Behind a robot's trunk, one circuit board drives 17 servos and anchors the leads that come from the moving arms; 300 are needed a year. It stands on four M3 posts at x ±29, y ±20.5 mm from its centre, under a cover that leaves 68 mm of width from 27 mm below the centre to 26 mm above, and 87 mm between 11 mm below and 14 mm above. Twelve servo leads arrive from below, the neck's from above, and two of 2.4 mm from each arm through a notch in that side of the cover, all with three-pole plugs of 2.54 mm pitch, 2.6 mm thick; two lamps and a switch have two-pole plugs of 2 mm pitch, the battery brings two wires of 2 mm² copper, 3.2 mm over the insulation, through a notch below the left arm's, a mini blade fuse must be replaceable, and a USB Micro-B socket and a start button must be reached at the top edge.

The cover's shape suggests the outline: a 66 × 49 mm board with a lug on each side, 85 mm over both. The lugs use the wide part of the room and keep the strain of the arm leads away from the plugs. Three 3 mm holes in them take cable ties, two for the arms and one for the battery wires.

The board is 1.6 mm FR4, made as a four-layer circuit board. Twelve servo headers stand along the lower edge, where their leads arrive, and five along the upper one, for the neck's lead from above and the four arm leads that come up from the lugs. A pitch of 3.7 mm leaves 1.1 mm between plugs, so they can be pulled one at a time. The five upper headers leave room on either side for the USB socket and the start button.

The battery wires are soldered into 2.5 mm holes at one side, with the four holes of the fuse holder close by to keep the heavy current path short. The mounting holes are 3.2 mm.

The part in CadQuery (millimetres):

```python
"""Controller."""

import math
import cadquery as cq

BOARD_W = 66
BOARD_H = 49
BOARD_T = 1.6
BOARD_CORNER = 2
LUG_X, LUG_LOW, LUG_HIGH, LUG_TIE_X = 42.5, -10, 13, 38.5  # a lug on each side of the board takes the leads' ties
BOARD_HOLE = 3.2
BOARD_HOLES = [(x, y) for x in (-29, 29) for y in (-20.5, 20.5)]
PIN_PITCH = 2.54
PIN_HOLE = 1
HEADER_PITCH, HEADER_Y, LOW_HEADERS, TOP_HEADERS = 3.7, 18.5, 12, 5
HEADERS = [((k - (n - 1) / 2) * HEADER_PITCH, y) for n, y in ((LOW_HEADERS, -HEADER_Y), (TOP_HEADERS, HEADER_Y)) for k in range(n)]
PH_PITCH = 2
PH_HOLE = 0.75
PH_SOCKETS = {"left lamp": (-11.5, 20, -90), "right lamp": (11.5, 20, 90), "switch": (28, -13.4, 0)}  # x, y, turn
POWER_X, POWER_Y, POWER_PITCH, POWER_HOLE = -30.2, -6.5, 7.8, 2.5  # the battery wires are soldered in
FUSE_X, FUSE_Y, FUSE_PINS, FUSE_HOLE = -26, 4.2, (9.92, 3.4), 1.78  # holder for a mini blade fuse
USB_X, USB_Y, USB_HOLES = 20.2, 20.75, [(2.5, -0.8, 0.8), (3.875, 1.95, 1.2), (3.725, -1.85, 1.4)]  # USB Micro-B socket; its mouth looks up, at the board's edge
START_X, START_Y, START_HOLES = -20.2, 21.5, [(2.25, 0, 1), (3.5, -2.49, 1.3)]  # angled 6 mm button, whose stem stands out of the cover's top
LEAD_D = 2.4
POWER_D = 3.2
TIE_T = 0.9
TIE_HOLE = 3
TIE_PLAY = 0.1
LEAD_SPAN, POWER_SPAN = (2 * (d + TIE_PLAY) for d in (LEAD_D, POWER_D))  # inside a tie round two leads, or two battery wires
LUG_TIES = [(-LUG_TIE_X, LUG_HIGH, LEAD_SPAN), (LUG_TIE_X, LUG_HIGH, LEAD_SPAN), (-LUG_TIE_X, LUG_LOW, POWER_SPAN)]  # x, the edge that it goes round, span
LUG_HOLES = [(x, edge - math.copysign(span + TIE_T / 2, edge)) for x, edge, span in LUG_TIES]


def board_outline():
    half, r = BOARD_W / 2, BOARD_CORNER
    lugs = (
        cq.Workplane("XY")
        .center(0, (LUG_LOW + LUG_HIGH) / 2)
        .rect(2 * LUG_X, LUG_HIGH - LUG_LOW)
        .extrude(BOARD_T)
        .edges("|Z")
        .fillet(r)
    )
    # the inner corners, where the lugs meet the board
    inner = cq.selectors.BoxSelector((-half - 1, LUG_LOW - 1, -1), (half + 1, LUG_HIGH + 1, BOARD_T + 1))
    return (
        cq.Workplane("XY")
        .rect(BOARD_W, BOARD_H)
        .extrude(BOARD_T)
        .edges("|Z")
        .fillet(r)
        .union(lugs)
        .edges("|Z")
        .edges(inner)
        .fillet(r / 2)
    )


def make_controller():
    pins = [(x, y + k * PIN_PITCH) for x, y in HEADERS for k in (-1, 0, 1)]
    ph_pins = [
        (x + s * PH_PITCH / 2 * math.cos(math.radians(turn)), y + s * PH_PITCH / 2 * math.sin(math.radians(turn)))
        for x, y, turn in PH_SOCKETS.values()
        for s in (-1, 1)
    ]
    power = [(POWER_X, POWER_Y + s * POWER_PITCH / 2) for s in (-1, 1)]
    fuse = [(FUSE_X + s * FUSE_PINS[0] / 2, FUSE_Y + t * FUSE_PINS[1] / 2) for s in (-1, 1) for t in (-1, 1)]
    board = (
        board_outline()
        .faces(">Z")
        .workplane(origin=(0, 0, 0))
        .pushPoints(BOARD_HOLES)
        .hole(BOARD_HOLE)
        .pushPoints(LUG_HOLES)
        .hole(TIE_HOLE)
        .pushPoints(pins)
        .hole(PIN_HOLE)
        .pushPoints(ph_pins)
        .hole(PH_HOLE)
        .pushPoints(power)
        .hole(POWER_HOLE)
        .pushPoints(fuse)
        .hole(FUSE_HOLE)
    )
    for x, y, legs in ((USB_X, USB_Y, USB_HOLES), (START_X, START_Y, START_HOLES)):
        for across, up, d in legs:
            board = board.pushPoints([(x - across, y + up), (x + across, y + up)]).hole(d)
    return board


result = make_controller()
```
